This body of a sliding car brake caliper holds the piston and pulls the outer pad inward. The bore is z; y points to the axle, 116 mm away.
- Disc 268 x 10, centred at z 44.6; pad backs at z 25 and 64.2.
- Piston 37.95 x 55; seal 43.6 outside, 3 wide; boot rim 48.4, from z 82.
- Shaft 14.96, bush 17 x 8, O-ring 15 x 2; thrust washer 28 at z 143.
- Follower 28, keys 6.85 wide, 36.7 across; circlip 38 x 1.5 at z 120.7 holds a spring cage, flange 37.6 x 1.
- Pins: x ±75, y -8, ears from z 114 to 126, M8.
- Hose: M10 x 1 at y -32, z 138; block 17.5 square, neck 23° above -x, mustn't turn.
- Bleeder: M8 at (-37.5, -8, 131), 35° above -x.
- Bracket: z 148, M6 at (-2, 26), (13, 26); 26 mm neck to z 156.
- Stop pin: 6 mm, radius 23, 124°.
- 16 MPa; 200,000 yearly.

At 16 MPa the 38 mm bore puts 18.1 kN on the fingers, and the bridge must carry it around the disc. Ductile iron gives strength and stiffness at a low price, and sand casting suits the ribs, bosses and window. The casting parts in the plane of the pins, mostly with 2° of draft.

Two ribs form the bridge, with large radii at its inside corners. The fingers stand 50 mm apart, so the tool for the 48 mm boot seat passes between them. Around the plain bore the barrel is 7 mm thick, from radius 19 to 26: 16 x (26² + 19²) / (26² - 19²) = 53 MPa of hoop stress at the bore's surface.

The seal's groove is 4.2 mm wide, with a 0.5 mm chamfer toward the disc into which the ring can lean and then draw the piston back. The keyways run out into two recesses. A cored channel beside the bore leads air to the bleeder, and a ledge 0.3 mm from the hose block stops it from turning.

CAD program (CadQuery, mm):

```python
"""Housing."""

import math
import cadquery as cq

DISC_Y = 116
DISC_R = 134
FINGER_Z = 25
PIN_X, PIN_Y = 75, -8  # the casting parts in the plane of the pins
DRAFT, STOCK = 2, 1.5
EAR_D, EAR_Z, EAR_TOP, EAR_HOLE = 22, 114, 126, 8.5
MOUTH_Z, TOP_Z, NECK_D, NECK_TOP = 82, 148, 26, 156
BRIDGE_R, FINGER_GAP = DISC_R + 5.5, 50
FINGER_ROOT_R, MOUTH_ROOT_R = 7.5, 12  # inside corners of the bridge
RIB_FRONT, FINGER_TIP = -44, 18  # y of the ribs' front and of the finger tips
BORE_D, BORE_TOP = 38, 124.8
CHAMBER_D, CHAMBER_TOP = 32, 143
SHAFT_HOLE = 15.1
SHAFT_BUSH_D = 17
SHAFT_BUSH_L = 8
BOOT_SEAT_D, BOOT_SEAT_TOP = 48, 85
SEAL_GROOVE = (43.6, 88, 4.2)  # diameter, lower edge, width
ROLLBACK = 0.5  # the seal flexes into this chamfer and draws the piston back
RING_GROOVE = (40, 120.7, 1.6)  # DIN 472 38 x 1.5
ORING_GROOVE = (18.3, CHAMBER_TOP + SHAFT_BUSH_L, 2.7)  # O-ring 15 x 2
KEY_W, KEY_R = 7, 18.5
KEY_RELIEF, KEY_RELIEF_Y = (30, 130, 2.5), 4.2  # the keyways run out into these two recesses
CHANNEL_X, CHANNEL_R, CHANNEL_Z = -15, 5, 114  # leads air past cage, circlip and piston to the bleeder
INLET = cq.Plane((0, -32, 138), (1, 0, 0), (0, -1, 0))  # M10 x 1 banjo port
INLET_Y, INLET_THREAD, INLET_DEPTH, INLET_PASSAGE, PASSAGE_D = INLET.origin.y, 12, 13.6, 18, 3
BLEED_ANGLE = 35
BLEED = cq.Plane(
    (-37.5, PIN_Y, 131),
    (0, 1, 0),
    (-math.cos(math.radians(BLEED_ANGLE)), 0, math.sin(math.radians(BLEED_ANGLE))),
)
BLEED_DEPTH, BLEED_THREAD, BLEED_PASSAGE = 13, 10, 29  # M8
SPOT_D = 18
BLOCK = 17.5
HOSE_ANGLE = 157
LEDGE_AT, LEDGE_EDGE, SEAT_EDGE = BLOCK / 2 + 0.3, 15, -16  # from the inlet: the ledge that keeps the block from turning, and the far side of its seat
BAR_Z, BAR_FACE, BAR_HOLE, BAR_DEPTH = 12, -38, 8.5, 7
BRACKET_BOLTS, BOLT_THREAD, BOLT_DRILL = [(-2, 26), (13, 26)], 9.5, 11.5  # M6
STOP_R = 23
STOP_ANGLE = 124
STOP_D = 6
STOP_HOLE = 5.97
STOP_DEPTH = 15
WEB_HALF = [(PIN_X, EAR_TOP - 0.3), (PIN_X, EAR_Z + 0.3), (56, EAR_Z + 0.3, 12), (45.5, 101, 20), (39, 78, 4)]
RIB = [(21.5, 1, 7), (45.5, -1, 16), (45.5, 82, 25), (36, 116, 5), (21.5, 116, 5)]
RIB_SIDE = [(-16, -1), (RIB_FRONT, 6, 16), (RIB_FRONT, 82, 25), (-11, 119), (-4, 119), (9, 90, 20), (9, 70, 10), (FINGER_TIP, 50, 10), (FINGER_TIP, 13, 6), (-2, -1)]
BARREL = [(0, 73), (28, 73), (28, 95, 3), (26, 98, 3), (26, 121, 12), (18, 138), (0, 138)]
NECK_HALF = [(21, -21, 12), (21.5, PIN_Y), (20.5, 21, 19)]
INLET_SIDE = [(0, 90), (-29, 90), (-29, 116, 6), (INLET_Y - STOCK, 124, 6), (INLET_Y - STOCK, 160), (0, 160)]
SEAT_SIDE = [(-9, 110), (12, 110), (33, 136, 6), (33, 160), (-9, 160)]
UP = (True, True, False)
PARTING = cq.Plane.named("XZ", (0, PIN_Y, 0))


def polar(radius, angle):
    return radius * math.cos(math.radians(angle)), radius * math.sin(math.radians(angle))


def both_sides(half):
    return half + [(-x, *rest) for x, *rest in reversed(half) if x]


def outline(points):
    """A polygon; a third number rounds that corner."""
    corners = [cq.Vector(p[0], p[1], 0) for p in points]
    flat = cq.Face.makeFromWires(cq.Wire.makePolygon(corners, close=True))
    for corner, (_, _, *radius) in zip(corners, points):
        if radius:
            vertex = min(flat.Vertices(), key=lambda v: (v.Center() - corner).Length)
            flat = flat.fillet2D(radius[0], [vertex])
    return flat.outerWire()


def drawn(plane, points):
    """An outline on a plane, ready to extrude or revolve."""
    return cq.Workplane(plane).newObject([outline(points).moved(plane.location)]).toPending()


def turned(profile):
    """A body of revolution about z from (radius, height) corners."""
    return drawn(cq.Plane.named("XZ"), profile).revolve(360, (0, 0, 0), (0, 1, 0))


def ring(outer, inner, start, height):
    return turned([(inner / 2, start), (outer / 2, start), (outer / 2, start + height), (inner / 2, start + height)])


def prism(points):
    """A side view, extruded across the whole width."""
    return drawn(cq.Plane.named("YZ", (-100, 0, 0)), points).extrude(200)


def boss(plane, points, *ends, draft=DRAFT, within=None):
    """A cast lump: an outline drawn from the parting plane with draft; each end is (reach, edge radius)."""
    lump = cq.Workplane()
    base = outline(points)
    for reach, radius in ends:
        inset = abs(reach) * math.tan(math.radians(draft))
        end = base.offset2D(-inset, "intersection")[0].translate(cq.Vector(0, 0, reach))
        half = cq.Workplane(obj=cq.Solid.makeLoft([base, end]).moved(plane.location))
        if within is not None:
            half = half.intersect(within)
        rim = half.edges().filter(
            lambda e: all(abs(plane.toLocalCoords(v.Center()).z) > 0.01 for v in e.Vertices())
        )
        lump = lump.union(rim.fillet(radius))
    return lump


def blended(body, lump, radius):
    """Both bodies in one, with a fillet along the edges where they meet."""
    whole = body.union(lump)
    old = body.edges().vals() + lump.edges().vals()
    seams = cq.Compound.makeCompound(whole.edges().vals()).cut(*old)
    return whole.newObject(seams.Edges()).fillet(radius)


def drilled(plane, *steps, point=118):
    """A hole down from a face, as (diameter, depth) steps; the last ends in the drill's point."""
    profile, top = [(0, 3)], 3
    for d, depth in steps:
        profile += [(d / 2, top), (d / 2, -depth)]
        top = -depth
    hole = turned(profile + [(0, top - d / 2 / math.tan(math.radians(point / 2)))])
    return cq.Workplane(obj=hole.val().moved(plane.location))


def turn(points, angle):
    """Corners turned about the origin."""
    c, s = polar(1, angle)
    return [(x * c - y * s, x * s + y * c, *rest) for x, y, *rest in points]


def housing_blank():
    """The outside of the casting, with its machining stock."""
    rib = boss(PARTING, RIB, (PIN_Y - RIB_FRONT + 2, 4), (-28, 4), within=prism(RIB_SIDE))
    ear = cq.Workplane(origin=(PIN_X, PIN_Y, (EAR_Z + EAR_TOP) / 2)).cylinder(EAR_TOP - EAR_Z + 4, EAR_D / 2)
    bridge = boss(PARTING, both_sides(WEB_HALF), (9, 3), (-9, 3))
    for lump, radius in [
        (rib, 4), (rib.mirror("YZ"), 4), (ear, 2), (ear.mirror("YZ"), 2),
        (boss(PARTING, both_sides([(33, 7, 5), (33, 25.5, 5)]), (21, 4), (-6, 3)), 4),  # cross bar
        (boss(PARTING, [(0, -2.5, 6), (13, 11, 5), (7, 20, 5), (-7, 20, 5), (-13, 11, 5)], (PIN_Y - BAR_FACE, 2.5), (-3, 2)), 4),  # its eye
        (boss(PARTING, both_sides([(19, 13, 5), (19, 24.5, 5)]), (30, 2), within=ring(72, 0, 0, 40)), 3),  # its bow
        (boss(PARTING, [(14.5, 56, 5), (30, 56, 5), (30, 69, 5), (14.5, 69, 5)], (25, 3), (-5, 3)), 3),  # lug in the window
    ]:
        bridge = blended(bridge, lump, radius)

    neck = drawn(cq.Plane.named("XY", (0, 0, 110)), both_sides(NECK_HALF)).extrude(TOP_Z + STOCK - 110)
    body = boss(PARTING, both_sides([(36, 80, 4), (36, EAR_TOP - 0.5, 4)]), (8.8, 3), (-8.8, 3))  # roots of the arms
    for lump, radius in [
        (turned(BARREL), 3), (neck, 2.5),
        (boss(PARTING, both_sides([(10, 100, 8), (11.5, TOP_Z, 10)]), (26, 2), within=prism(INLET_SIDE)), 3),  # inlet
        (boss(PARTING, [(10, 133, 4), (29.5, 133, 6), (29.5, TOP_Z - 0.5, 4), (10, TOP_Z - 0.5, 4)], (7, 3), (-14, 3)), 1.5),  # side lug
    ]:
        body = blended(body, lump, radius)

    ledge = turn([(-13, LEDGE_AT - 2, 2.5), (9, LEDGE_AT - 2, 2.5), (9, LEDGE_EDGE, 2.5), (-13, LEDGE_EDGE, 2.5)], HOSE_ANGLE)
    for lump in [
        boss(PARTING, both_sides([(20, 126, 6), (20, TOP_Z + 3, 4)]), (-42, 3), within=prism(SEAT_SIDE)),  # seat of the bracket
        boss(PARTING, both_sides([(15.5, 140, 3), (15.5, NECK_TOP + 2, 3)]), (7.5, 2), (-23.5, 2)),  # stock for the neck
        boss(PARTING, [(-13, 118, 2.8), (-6.5, 118, 2.8), (-6.5, 131, 2.8), (-13, 131, 2.8)], (29, 1.5)),  # lug below the hose block
        boss(cq.Plane.named("XZ", (0, PIN_Y, INLET.origin.z)), ledge, (31.5, 1.2), draft=1),
        bridge,
        boss(PARTING, [(-61, 115, 4.5), (-41, 113, 4.5), (-41, 125, 4.5), (-61, 125, 4.5)], (12, 2.5)),  # clamping pad on the left arm
        cq.Workplane(obj=cq.Solid.makeCone(11, 7.5, 22 + STOCK, BLEED.origin - BLEED.zDir * 22, BLEED.zDir)),
    ]:
        body = body.union(lump)
    return body


def pad_room():
    """The room for pads and disc under the bridge, and the gap between the fingers."""
    relief, root = FINGER_Z - 1.5, BRIDGE_R - FINGER_ROOT_R
    room = turned([(0, FINGER_Z), (root - 3, FINGER_Z), (root - 1, relief), (BRIDGE_R, relief, FINGER_ROOT_R), (BRIDGE_R, MOUTH_Z, MOUTH_ROOT_R), (0, MOUTH_Z)])
    gap = cq.Workplane(origin=(0, 30, -15)).slot2D(60 + FINGER_GAP, FINGER_GAP, 90).extrude(FINGER_Z + 20)
    return room.translate((0, DISC_Y, 0)).union(ring(59, 0, MOUTH_Z - 10, 10)).union(gap)


def air_channel():
    """Cored along the side of the bore that is highest on the car."""
    channel = turned([(0, CHANNEL_Z), (CHANNEL_R, CHANNEL_Z, 3), (CHANNEL_R, BORE_TOP + 1, 2), (0, BORE_TOP + 1)])
    return channel.translate((CHANNEL_X, PIN_Y, 0))


# machined faces
ear_faces = [(x, PIN_Y, z) for x in (-PIN_X, PIN_X) for z in (EAR_TOP + 5, EAR_Z - 5)]
hose_seat = (
    cq.Workplane(INLET)
    .transformed(rotate=(0, 0, HOSE_ANGLE))
    .center(0, (LEDGE_AT + SEAT_EDGE) / 2)
    .box(40, LEDGE_AT - SEAT_EDGE, 10, centered=UP)
)
faces = (
    ring(100, NECK_D, TOP_Z, 20)
    .union(ring(100, 0, NECK_TOP, 20))
    .union(cq.Workplane().pushPoints(ear_faces).box(EAR_D + 6, 30, 10))
    .union(cq.Workplane(BLEED).circle(SPOT_D / 2).extrude(10))
    .union(hose_seat)
)

# bore and its grooves
bore = drilled(
    cq.Plane((0, 0, MOUTH_Z), (1, 0, 0), (0, 0, -1)),
    (BOOT_SEAT_D, BOOT_SEAT_TOP - MOUTH_Z),
    (BORE_D, BORE_TOP - MOUTH_Z),
    (CHAMBER_D, CHAMBER_TOP - MOUTH_Z),
    (SHAFT_HOLE, 80),
).union(ring(SHAFT_BUSH_D, 0, CHAMBER_TOP, SHAFT_BUSH_L))
for d, start, width in (SEAL_GROOVE, RING_GROOVE, ORING_GROOVE):
    bore = bore.union(ring(d, 0, start, width))
seal_edge = SEAL_GROOVE[1]
bore = bore.union(
    turned([(0, seal_edge - ROLLBACK), (BORE_D / 2, seal_edge - ROLLBACK), (BORE_D / 2 + ROLLBACK, seal_edge), (0, seal_edge)])
).union(
    cq.Workplane(origin=(0, 0, BORE_TOP)).box(KEY_W, 2 * KEY_R, KEY_RELIEF[1] - BORE_TOP, centered=UP)
)
for y in (-KEY_RELIEF_Y, KEY_RELIEF_Y):
    bore = bore.union(ring(KEY_RELIEF[0], 0, *KEY_RELIEF[1:]).translate((0, y, 0)))

# holes
holes = (
    drilled(INLET, (10, INLET_THREAD), (9, INLET_DEPTH))
    .union(drilled(INLET, (PASSAGE_D, INLET_PASSAGE)))
    .union(drilled(BLEED, (8, BLEED_THREAD), (6.8, BLEED_DEPTH)))
    .union(drilled(BLEED, (PASSAGE_D, BLEED_PASSAGE)))
    .union(drilled(cq.Plane.named("XZ", (0, BAR_FACE, BAR_Z)), (BAR_HOLE, BAR_DEPTH)))
)
for x, y in BRACKET_BOLTS:
    holes = holes.union(drilled(cq.Plane.named("XY", (x, y, TOP_Z)), (6, BOLT_THREAD), (5, BOLT_DRILL)))
stop = cq.Plane.named("XY", (*polar(STOP_R, STOP_ANGLE), TOP_Z))
holes = holes.union(drilled(stop, (STOP_HOLE, STOP_DEPTH), (STOP_D - 0.2, STOP_DEPTH + 1)))
for x in (-PIN_X, PIN_X):
    holes = holes.union(ring(EAR_HOLE, 0, EAR_Z, EAR_TOP - EAR_Z).translate((x, PIN_Y, 0)))

housing = housing_blank().cut(pad_room()).cut(air_channel()).cut(faces).cut(bore).cut(holes)

result = housing
```
